- Job: the ring that carries the tread of a 300 mm powered cart wheel and joins its two end covers.
- Datum: the wheel's mid-plane and axis.
- Tread: rubber, moulded on, 300 mm outside and about 25 mm thick. It must not creep sideways.
- End covers: their flanges seat at 47.5 mm each side. Their spigots, 223.85 mm across, reach in to 40.5 mm, each with an O-ring of 2 mm cord centred at 44.6 mm.
- Each cover has eight M5 screws on a 237 mm circle, the first at 22.5°, reaching 12 mm past the flange.
- The inner works, up to 222.4 mm across, must pass through.
- Load: 2,943 N radial, 52 N m.
- Dust and strong water jets (IP66), -20 to 60 °C.
- 2,000 a year.

Everything inside must pass through, and both covers seal on the inside, so this is a plain tube: 224 mm bore, 95 mm long. It is turned from thick 6061-T6 tube. That needs no casting tool, and the bore is finished in one chucking, so both spigots share one axis.

The wall is 13 mm because the M5 holes lie in its middle: 4 mm of metal is left on each side of the thread, and 3.3 mm on the inside at its very mouth, where the bore opens. The threads are 14 mm deep for 12 mm of screw. Torque hardly loads them: 52 N m at 118.5 mm is 439 N, or 55 N a screw if one cover's eight take it all.

Each end of the bore opens by 0.7 mm over 1.5 mm, so the O-rings slide in uncut and still sit on the parallel bore. Outside, three ribs 1.5 mm high and 8 mm wide, with sloping flanks, key the tread against side forces.

CAD program (CadQuery, mm):

```python
"""Rim drum."""

import math
import cadquery as cq

PITCH = {3: 0.5, 4: 0.7, 5: 0.8, 6: 1.0}
POINT = 140  # degrees, drill
RIM_R, RIM_BORE_R, RIM_HALF = 125.0, 112.0, 47.5
RIB_H, RIB_W, RIB_PLACES = 1.5, 8.0, (-28.0, 0.0, 28.0)  # anchor ribs under the tread
SHELL_SCREW_R, SHELL_SCREWS, SHELL_THREAD = 118.5, 8, 14.0


def lean(length, angle):
    return length * math.tan(math.radians(angle))


def drill_depth(size, thread):
    return thread + 2 * PITCH[size]


def tapped(size, thread):
    """A blind tapped hole down from z = 0, with its drill's run-out and point."""
    core, deep = (size - PITCH[size]) / 2, drill_depth(size, thread)
    return (
        cq.Workplane("XZ")
        .polyline([(0, 0), (size / 2, 0), (size / 2, -thread), (core, -thread), (core, -deep), (0, -deep - lean(core, 90 - POINT / 2))])
        .close()
        .revolve(360, (0, 0, 0), (0, 1, 0))
    )


def rim_outside():
    ribs = [p for z in RIB_PLACES for p in ((RIM_R, z - RIB_W / 2 - RIB_H * 2), (RIM_R + RIB_H, z - RIB_W / 2), (RIM_R + RIB_H, z + RIB_W / 2), (RIM_R, z + RIB_W / 2 + RIB_H * 2))]
    return [(RIM_R, -RIM_HALF), *ribs, (RIM_R, RIM_HALF)]


def rim_bore():
    return [(RIM_BORE_R + 0.7, RIM_HALF), (RIM_BORE_R, RIM_HALF - 1.5), (RIM_BORE_R, 1.5 - RIM_HALF), (RIM_BORE_R + 0.7, -RIM_HALF)]


part = (
    cq.Workplane("XZ")
    .polyline([*rim_outside(), *rim_bore()])
    .close()
    .revolve(360, (0, 0, 0), (0, 1, 0))
)

shell_screw = tapped(5, SHELL_THREAD).val()
for end in ("XY", "YX"):
    shell_screws = (
        cq.Workplane(end)
        .workplane(offset=RIM_HALF)
        .polarArray(SHELL_SCREW_R, 180 / SHELL_SCREWS, 360, SHELL_SCREWS)
        .eachpoint(lambda loc: shell_screw.moved(loc), True)
    )
    part = part.cut(shell_screws)

result = part
```
